Three equal gears stand round a robot motor's pinion, and each drives a crankshaft at half the pinion's speed.

- Pinion: 16 teeth, module 1.75, 20 degrees, shift +0.35, at a centre distance of 42 mm.
- Crankshaft: 10-tooth involute spline, module 1.5, 25 degrees, shift 0.2, 16 mm across. One tooth is topped to a radius of 7.4 mm and marks the crank's phase, which must be the same on all three. Play across a tooth is 0.01 mm at most: gears and cranks are gauged over pins after hardening, and paired.
- Two shaft circlips hold the hub, 7.5 mm apart. Their lugs reach a radius of 11.3 mm.
- Room: a radius of 30.2 mm round the shaft, and 13.5 mm of height from the lower circlip.
- Torque 6.5 N m rated, 33 N m in an emergency stop.
- Runs in grease; play counts toward the robot's accuracy.
- Yearly need: 30,000.

Half speed from 16 teeth means 32. A shift of -0.35, opposite to the pinion's, keeps the centre distance at 1.75 x 24 = 42 mm and the tips at 58.3 mm, 1.0 mm inside the room.

The face is 8 mm wide. In an emergency stop a tooth takes 33 / 0.028 = 1,180 N, or about 250 MPa at its root with a form factor of 3. Carburised 16MnCr5 bears that easily. The blank is turned from bar, broached and hobbed, and the teeth are honed after hardening to keep play small.

A dish 0.5 mm deep and 32 mm across its floor brings the hub to 7.5 mm, so the upper circlip and its lugs bear on the dish's floor.

One spline gap stops at 7.5 mm from the axis and passes only the topped tooth. The hobbing arbor takes the same gap, so every gear has its teeth in the same place relative to its crank. As 16 + 32 divides by three, all three mesh in one phase.

The model, in CadQuery:

```python
"""Spur gear."""

import math
import cadquery as cq

GEAR_MODULE, GEAR_TEETH, GEAR_SHIFT, GEAR_BACKLASH = 1.75, 32, -0.35, 0.07
PRESSURE_ANGLE = 20
GEAR_TIP_D = 58.3
GEAR_W = 8
GEAR_DISH_D, GEAR_DISH_FLOOR_D, GEAR_DISH = 35, 32, 0.5
GEAR_CHAMFER = 0.3
SPLINE_MODULE, SPLINE_TEETH, SPLINE_SHIFT, SPLINE_ANGLE, SPLINE_D = 1.5, 10, 0.2, 25, 16
SPLINE_TIP_CLEAR = 0.1
MASTER_R = 7.4  # one tooth of the crank's spline is topped to this radius, and one gap of the gear is as shallow, so the gear goes on in time or not at all
MASTER_GAP_ANGLE = 360 / SPLINE_TEETH  # from the gear's first tooth
HUB_ROOT_CLEAR = 0.825  # leaves the gear a bore of 13.5


def polar(radius, angle):
    return radius * math.cos(math.radians(angle)), radius * math.sin(math.radians(angle))


def involute_flank(module, teeth, shift, angle, tip_d, thinner=0.0, root_clear=0.0):
    """One flank of the tooth on +x, root to tip, as (radius, angle)."""
    pressure = math.radians(angle)
    pitch_r = module * teeth / 2
    base_r, root_r = pitch_r * math.cos(pressure), pitch_r + module * (shift - 1.25) + root_clear
    half = (module * (math.pi / 2 + 2 * shift * math.tan(pressure)) - thinner) / (2 * pitch_r) + math.tan(pressure) - pressure
    start = max(base_r, root_r + 0.2)
    radii = [start + (tip_d / 2 - start) * (k / 6) ** 1.5 for k in range(7)]
    flank = [(r, math.degrees(half - math.tan(math.acos(base_r / r)) + math.acos(base_r / r))) for r in radii]
    return [(root_r, flank[0][1]), *flank]


def toothed(teeth, flank):
    """The outline of a wheel with a tooth on +x."""
    pitch = 360 / teeth
    (root_r, root_a), (tip_r, tip_a) = flank[0], flank[-1]
    wheel = cq.Workplane("XY").moveTo(*polar(root_r, -root_a))
    for a in (k * pitch for k in range(teeth)):
        rising = [polar(r, a - half) for r, half in flank]
        falling = [polar(r, a + half) for r, half in reversed(flank)]
        wheel = (
            wheel.lineTo(*rising[1])
            .spline(rising[2:], includeCurrent=True)
            .threePointArc(polar(tip_r, a), polar(tip_r, a + tip_a))
            .spline(falling[1:-1], includeCurrent=True)
            .lineTo(*falling[-1])
            .threePointArc(polar(root_r, a + pitch / 2), polar(root_r, a + pitch - root_a))
        )
    return wheel.close()


GEAR_FLANK = involute_flank(GEAR_MODULE, GEAR_TEETH, GEAR_SHIFT, PRESSURE_ANGLE, GEAR_TIP_D + 2 * GEAR_CHAMFER, GEAR_BACKLASH)
HUB_FLANK = involute_flank(SPLINE_MODULE, SPLINE_TEETH, SPLINE_SHIFT, SPLINE_ANGLE, SPLINE_D + 2 * SPLINE_TIP_CLEAR, root_clear=HUB_ROOT_CLEAR)

blank = (
    cq.Workplane("XZ")
    .polyline([
        (0, 0),
        (GEAR_TIP_D / 2 - GEAR_CHAMFER, 0),
        (GEAR_TIP_D / 2, GEAR_CHAMFER),
        (GEAR_TIP_D / 2, GEAR_W - GEAR_CHAMFER),
        (GEAR_TIP_D / 2 - GEAR_CHAMFER, GEAR_W),
        (GEAR_DISH_D / 2, GEAR_W),
        (GEAR_DISH_FLOOR_D / 2, GEAR_W - GEAR_DISH),
        (0, GEAR_W - GEAR_DISH),
    ])
    .close()
    .revolve(360, (0, 0), (0, 1))
)

# the shallow gap
master_gap = (
    cq.Workplane("XY")
    .box(SPLINE_D, SPLINE_D, GEAR_W, centered=(False, True, False))
    .translate((MASTER_R + SPLINE_TIP_CLEAR, 0, 0))
    .rotate((0, 0, 0), (0, 0, 1), MASTER_GAP_ANGLE)
)
hub = toothed(SPLINE_TEETH, HUB_FLANK).extrude(GEAR_W).cut(master_gap)

gear = blank.intersect(toothed(GEAR_TEETH, GEAR_FLANK).extrude(2 * GEAR_W, both=True)).cut(hub)

result = gear
```
